A round aluminium tub keeps reagents at 20 °C in rooms of up to 32 °C, and its side wall needs insulating. The wall is 324 mm across outside. Heights count from the tub's inner floor: a cover plate lies 96 mm up, and the tub's rim, 344 mm across, must still pass through that cover with the insulation on. At bearing 0° the wall has a 25 mm hole, 83.5 mm up, through which a blade 2 mm thick slides in and out. At 117.4° a code reader looks through a 25 mm pane, 55 mm up. Damp air surrounds it. Six hundred are needed each year.

The insulation may be at most 10 mm thick if it is to stay inside the rim's circle. I use 8 mm of closed-cell foam, which leaves 2 mm all round. Over about 0.1 m² of wall, at 0.035 W/m K and 12 K, that lets in 0.1 × 0.035 / 0.008 × 12 = 5 W.

The jacket is cut flat with a steel-rule die and wrapped cold round the tub, which strains the foam by only 4 / 166 = 2.4%. Adhesive over its whole inner face holds it, and keeps damp air from the cold wall behind it. It is an open ring with a 6° gap, 17 mm wide at the wall. The gap stands at the blade's hole and leaves the blade over 7 mm on each side, so no separate hole is needed there. Run down to the jacket's foot, though, the gap would leave 17 × 72 mm of cold wall bare below the hole, and in a room at 32 °C that sweats from about 50% humidity. So one end of the jacket carries a tongue 70 mm high, which fills the gap from the foot up. The die cuts it 18 mm wide, and it is squeezed in and glued to the jacket's other end, which shuts the seam. It stops 2 mm under the hole, to keep clear of the blade. Slivers of wall, about 5 mm high at most, stay bare at the hole's edge and can still sweat.

For the reader, a window 28 mm wide and 30 mm high clears the pane. The jacket is 96 mm high and ends 1 mm below the cover.

CAD program (build123d, mm):

```python
"""Tub jacket.

z = 0 is its foot, 1 mm below the tub's inner floor; x points to bearing 0, and bearings run anticlockwise seen from above.
The constants' heights and angles are the machine's; jacket_place() gives the jacket's place among them.
"""

import math
from build123d import *

WAY = {"+X": (1, 0, 0), "-X": (-1, 0, 0), "+Y": (0, 1, 0), "-Y": (0, -1, 0), "+Z": (0, 0, 1), "-Z": (0, 0, -1)}


def polar(radius, angle, centre=(0, 0)):
    return centre[0] + radius * math.cos(math.radians(angle)), centre[1] + radius * math.sin(math.radians(angle))


HOOK_ANGLE = 135
HOOK_ASIDE = 10.5
TUB_R, TUB_Z, TUB_T, TUB_RIM = 160, (115, 220), 2, 172
CODE_ANGLE = 256
CODE_Z = 170
ADD = Mode.ADD
CUT = Mode.SUBTRACT


def sector(inner, outer, start, end, centre=(0, 0)):
    """A piece of a ring, between two angles."""
    a, b = ([Vector(*polar(r, angle, centre)) for angle in (start, (start + end) / 2, end)] for r in (inner, outer))
    return Face(Wire([Edge.make_three_point_arc(*a), Edge.make_line(a[2], b[2]), Edge.make_three_point_arc(*b[::-1]), Edge.make_line(b[0], a[0])]))


def prism(axis, sketches, start, end, mode=ADD):
    """Extrudes sketches along an axis; their u and v are the two other axes, in the order x, y, z."""
    plane = {"X": Plane.YZ.offset(start), "Y": Plane.XZ.offset(-start), "Z": Plane.XY.offset(start)}[axis]
    faces = [plane * s for s in (sketches if isinstance(sketches, list) else [sketches])]
    extrude(faces, amount=abs(end - start), dir=WAY[("+" if end > start else "-") + axis], mode=mode)


def jacket_place():
    return Pos(0, 0, TUB_Z[0] - 1) * Rot(0, 0, HOOK_ANGLE + math.degrees(HOOK_ASIDE / (TUB_R + 6)))


with BuildPart() as jacket:
    prism("Z", sector(TUB_R + TUB_T, TUB_R + TUB_T + 8, 3, 357), 0, 96)
    prism("Z", sector(TUB_R + TUB_T, TUB_R + TUB_T + 8, 357, 362.9), 0, 70)  # the tongue below the blade's hole; its seam is drawn 0.3 open, and is squeezed shut
    angle, level = CODE_ANGLE - jacket_place().orientation.Z, CODE_Z - jacket_place().position.Z
    prism("Z", sector(TUB_R, TUB_RIM, angle - 5, angle + 5), level - 15, level + 15, CUT)

result = jacket.part
```
